- Crosses the inside of a ukulele body between soundhole and neck, and keeps the plate from folding there.
- One on the top and an identical one on the back: 6,000 a year.
- Datum: the body's tail end. The bar's centre line is at 290 mm.
- Plates are 2 mm thick. The soundhole's edge is at 277 mm, and a 1 mm patch round it ends at 286.5 mm.
- The sides' inner faces are 193.4 mm apart at 287.5 mm and 192.5 mm apart at 292.5 mm.
- Kerfed strips, 5 mm thick and 10 mm high, run along the sides under the plate. They can be notched for the bar, 6 mm wide and 3 mm deep.
- Worst load: the neck's tilting moment, about 40 N at mid-span if the bar carries it alone.

The load sits at mid-span, so that is where the height belongs. A spruce bar 5 mm wide and 10 mm high has a section modulus of 83 mm³. Under 40 N it sees 40 × 191 / 4 / 83 ≈ 23 MPa there, and up to 20 × 14 / 9.7 ≈ 29 MPa where its ends thin out. Even without any help from the plate, that is safe for spruce with the grain along the bar.

Length is 191 mm, leaving 0.75 mm at each end where the sides are closest, so the bar can't push them apart. The ends drop to 3 mm over the last 7 mm and lie in the notches, held between strip and plate. From there a curve rises to full height 35 mm from each end, which keeps weight off the plate's edge.

At 5 mm wide it clears the patch by 1 mm and has 1 mm of play in the notch. The profile is routed from a sawn board, and the same piece serves both plates.

CAD program (CadQuery, mm):

```python
"""Upper bar. Its origin is the middle of its glue face, 290 mm from the body's tail end; x runs across the body and y into it."""

import cadquery as cq

BAR_L = 191
BRACE_W, BAR_H, BAR_END_H, TIP_L, SCALLOP_L = 5, 10, 3, 7, 35


def scalloped(length, height, end):
    """A brace's side view, its glue face on y = 0."""
    return (
        cq.Workplane("XY")
        .moveTo(0, 0)
        .lineTo(length / 2, 0)
        .lineTo(length / 2, end)
        .lineTo(length / 2 - TIP_L, end)
        .tangentArcPoint((length / 2 - SCALLOP_L, height), relative=False)
        .lineTo(0, height)
        .mirrorY()
    )


def make_bar():
    """Its ends lie in the linings' notches and stop just short of the sides."""
    return scalloped(BAR_L, BAR_H, BAR_END_H).extrude(BRACE_W / 2, both=True)


result = make_bar()
```
